Close the open side of a stator slot, so that no wire can come out and touch the rotor turning at 5,000 rpm.

Radii are from the stator's axis. The slot's mouth is 2.2 mm wide between tooth tips, whose backs start at radius 28.8 and slope out to 29.2. Behind them lies a slot liner, its inner faces 4.6 mm apart at radius 29.2 and 5.7 mm at 33.3. The liner is 93 mm long and stands 3 mm out of the stack at both ends. The rotor's surface is at radius 27.4 and the stator's bore at 28.

The coil behind the wedge is live at 460 V and the teeth are earthed, so no straight or creeping path may stay open at the liner's edges. It is pushed in endwise along with the coil. The temperature is up to 130 °C. A motor has 24 slots; we build 3,000 motors a year.

A flat strip would close the mouth but leave a seam at each liner edge. I make the wedge a U with its back to the rotor. Its legs run outward inside the liner to radius 33.3 and lap it by 2.5 mm of straight flank, so the seam is covered.

The round back rests on the corners of the two tooth tips. It dips a little into the mouth, to radius 28.6, which still leaves 0.6 mm to the bore and 1.2 mm to the rotor.

PET film of 0.35 mm is stiff enough in this shape to be pushed in from the end, and takes little room from the wire. It is die cut and formed hot. The length matches the liner's 93 mm, so the two insulate the coil equally far beyond the iron.

The part in OpenSCAD (millimetres):

```openscad
// Slot wedge.

$fn = 96;

LAMINATIONS = 174;
LAMINATION_T = 0.5;
STACK_L = LAMINATIONS * LAMINATION_T;
SLOTS = 24;
TOOTH_W = 2.5;
SLOT_ANGLE = 360 / SLOTS;
VARNISH = 0.04;
LINER_T = 0.25;
LINER_OVER = 3;
LINER_L = STACK_L + 2 * LINER_OVER;
// a U, whose back rests on the tooth tips and whose legs lap inside the liner
WEDGE_T = 0.35;
WEDGE_CENTRE = 31.1;
WEDGE_TO = 33.3;

function polar(r, degrees) = [r * cos(degrees), r * sin(degrees)];

function slot_half_width(r, inset = 0) =
    r * tan(SLOT_ANGLE / 2) - (TOOTH_W / 2 + inset) / cos(SLOT_ANGLE / 2);

SLOT_LEAN = sin(SLOT_ANGLE / 2);
LINED = VARNISH + LINER_T;
WEDGE_R = WEDGE_CENTRE * SLOT_LEAN - TOOTH_W / 2 - LINED;

// What the wedge's outside encloses as far as to, less inset.
module wedge_room(inset, to) {
    wide = slot_half_width(to, LINED + inset);
    start = 90 + SLOT_ANGLE / 2;
    sweep = 180 - SLOT_ANGLE;
    steps = ceil($fn * sweep / 360);
    polygon(concat(
        [for (i = [0:steps])
            [WEDGE_CENTRE, 0] + polar(WEDGE_R - inset, start + sweep * i / steps)],
        [[to, -wide], [to, wide]]
    ));
}

linear_extrude(height = LINER_L)
    difference() {
        wedge_room(0, WEDGE_TO);
        wedge_room(WEDGE_T, WEDGE_TO + 1);
    }
```
